- Job: hold the fixed pin of a robot arm's levelling linkage, and the post that stops the forearm's crank.
- Datum: x rearward from the turret axis, z up from the table, y toward the near side from the arm's middle plane.
- It mounts on a plate whose front face is at x 50: M4 screws at z 107 and 125, a 4 mm dowel at z 116, all at y 0.
- Levelling pin at x 29.7, z 173.8. The pin has a 5.03 mm seat for a 4 mm thickness and a 7 x 1 mm head; its rod runs from y -5 to -9 and pulls with up to 11 N.
- Stop post, 8 mm with an M4 thread, at x 22.8, z 130.7, standing on y 4. The crank strikes it at y 9 with 165 N; it turns from y 7 to 11, and its pin's head reaches y 6.
- The turret's motor stands ahead of the foot and below the post: top at z 114, rear side at x 21.2, plug socket out to x 27.2.
- A sensor lies along x at y 9, z 137.5, face at x 48.5. Keep 8 mm from its axis, from the face forward to x 44.
- Dry classroom; 300 a year.

The part lies between a rod on one side and a crank on the other, so it is a flat plate on the middle plane. It is 8 mm thick, from y -4 to 4, which leaves 1 mm to the rod, 2 mm to the head of the crank's pin and room for M4 threads in its rear edge.

It is laser-cut from 6061-T6. The foot and pin seat are then milled, because they place the fixed corner of the linkage; an error there tilts the load. The dowel hole takes the position; the two screws clamp the foot and keep it from turning on the dowel.

The stop decides the foot. 165 N acting 27 mm ahead of it gives 4.5 N m, and the 30 mm high foot sees about 4 MPa.

The pin's head sinks into a pocket 7.5 mm wide and 4 mm deep, which leaves the 4 mm that its seat needs. Above the foot the neck steps forward to x 42, clear of the sensor. Pin and post each have a boss of 8 mm radius.

CAD program (build123d, mm):

```python
"""Levelling lug. The fixed corner of the levelling linkage; it carries the crank's stop, and its neck keeps clear of the sensor. x and y are the brief's x and z; z = 0 is the far face, at the brief's y -4"""

import math
from functools import cache
from build123d import *

def polar(radius, angle, centre=(0, 0)):
    return (centre[0] + radius * math.cos(math.radians(angle)), centre[1] + radius * math.sin(math.radians(angle)))


def aside(offset, radius):
    """The angle to a point at that radius which stands so far beside a line through the centre."""
    return math.degrees(math.asin(offset / radius))


SHOULDER_Z = 147
LEVER = 40                      # the short side of all three parallelograms
LOWER_LEVEL_ANGLE = 42
UPPER_RANGE = (90, 175)
FORE_RANGE = (170, 260)
OVERRUN = 3                     # from the end of a range to its stop post
TAIL_LIFT = 7.5                 # crank and tail are turned up, which keeps their loop off dead centre with the arm stretched out
SHOULDER = (0, SHOULDER_Z)
LUG_PIN = polar(LEVER, LOWER_LEVEL_ANGLE, SHOULDER)
PLATE = 4
THICK_PLATE = 8
BELL_OUT = THICK_PLATE / 2
PITCH = {3: 0.5, 4: 0.7, 6: 1}
CLEAR = {3: 3.4, 4: 4.5}
SLIP = 0.02                     # a spigot or journal is this much smaller than its bore
DOWEL = 4
DOWEL_LEAD_IN = 0.5
CHEEK_REAR = 50
DOWEL_DEPTH = 11.5
SENSOR_ROOM = 8                 # the neck starts this far ahead of the mounting plate, clear of the sensor
BOSS = 8                        # radius round a rod's pin
HOME_ANGLE = FORE_RANGE[0] - 180 + TAIL_LIFT    # the crank stands here at home
HEEL_DROP = 3                   # the heel's lower edge, under the shoulder's axis; the crank's is BOSS under it
BUFFER_D = 12
BUFFER_RADIUS = 28
BLEND = 3
ARM_BUFFER_ANGLE = UPPER_RANGE[0] - 90 - OVERRUN - aside(HEEL_DROP + BUFFER_D / 2, BUFFER_RADIUS)
CRANK_BUFFER_ANGLE = HOME_ANGLE - OVERRUN - aside(BOSS + BUFFER_D / 2, BUFFER_RADIUS)
ARM_BUFFER, CRANK_BUFFER = (polar(BUFFER_RADIUS, angle, SHOULDER) for angle in (ARM_BUFFER_ANGLE, CRANK_BUFFER_ANGLE))
LUG_SCREWS_Z, LUG_DOWEL_Z, LUG_FOOT = (107, 125), 116, (34, 101, 131)
LUG_TAP = 9.5
PIN = 5
PIN_POCKET = 7.5


def outline(arcs):
    """A face bounded by arcs (x, y, radius) and their common tangents, anticlockwise; a negative radius is hollow, 0 a corner."""
    runs = []
    for (ax, ay, ar), (bx, by, br) in zip(arcs, arcs[1:] + arcs[:1]):
        way = math.atan2(by - ay, bx - ax) - math.asin((br - ar) / math.hypot(bx - ax, by - ay))
        out = Vector(math.sin(way), -math.cos(way))
        runs.append((Vector(ax, ay) + out * ar, Vector(bx, by) + out * br))
    edges = []
    for (before, start), (end, after), arc in zip(runs[-1:] + runs, runs, arcs):
        if arc[2]:
            edges.append(Edge.make_tangent_arc(start, (start - before).normalized(), end))
        edges.append(Edge.make_line(end, after))
    return Face(Wire(edges))


def turned(points):
    """The half section of a round piece, from (radius, z) points."""
    return Plane.XZ * Face(Wire.make_polygon(points))


def cutter(points):
    with BuildPart() as tool:
        revolve(turned(points), Axis.Z)
    return tool.part


def drill_point(d):
    return d / 2 / math.tan(math.radians(59))


def tap_drill_depth(d, depth, pitch=None):
    return depth + 3 * (pitch or PITCH[d])


@cache
def tapped(d, depth, pitch=None):
    """A blind tapped hole below z = 0, with its core hole and the drill's point."""
    core, deep = d - (pitch or PITCH[d]), tap_drill_depth(d, depth, pitch)
    return cutter([(0, 0), (d / 2, 0), (d / 2, -depth), (core / 2, -depth), (core / 2, -deep), (0, -deep - drill_point(core))])


@cache
def dowel_hole():
    """Blind, reamed to slip on a dowel, with a lead-in."""
    r = (DOWEL + SLIP) / 2
    return cutter([(0, 0), (r + DOWEL_LEAD_IN, 0), (r, -DOWEL_LEAD_IN), (r, -DOWEL_DEPTH), (0, -DOWEL_DEPTH - drill_point(2 * r))])


def facing(point, way, x_dir=None):
    return Plane(point, x_dir=x_dir, z_dir=way).location


front, low, high = LUG_FOOT
with BuildPart() as lug:
    extrude(outline([(front + BLEND, low + BLEND, BLEND), (CHEEK_REAR, low, 0), (CHEEK_REAR, high, 0), (CHEEK_REAR - SENSOR_ROOM + BLEND, high + BLEND, -BLEND),
                     (*LUG_PIN, BOSS), (*CRANK_BUFFER, BOSS), (front - 10, low + 11, -10)]), THICK_PLATE)
    with Locations(CRANK_BUFFER):
        Hole(CLEAR[4] / 2)
    with Locations((*LUG_PIN, THICK_PLATE)):
        CounterBoreHole(PIN / 2, PIN_POCKET / 2, THICK_PLATE - PLATE)
    with Locations(*[facing((CHEEK_REAR, z, BELL_OUT), (1, 0, 0)) for z in LUG_SCREWS_Z]):
        add(tapped(4, LUG_TAP), mode=Mode.SUBTRACT)
    with Locations(facing((CHEEK_REAR, LUG_DOWEL_Z, BELL_OUT), (1, 0, 0))):
        add(dowel_hole(), mode=Mode.SUBTRACT)

result = lug.part
```
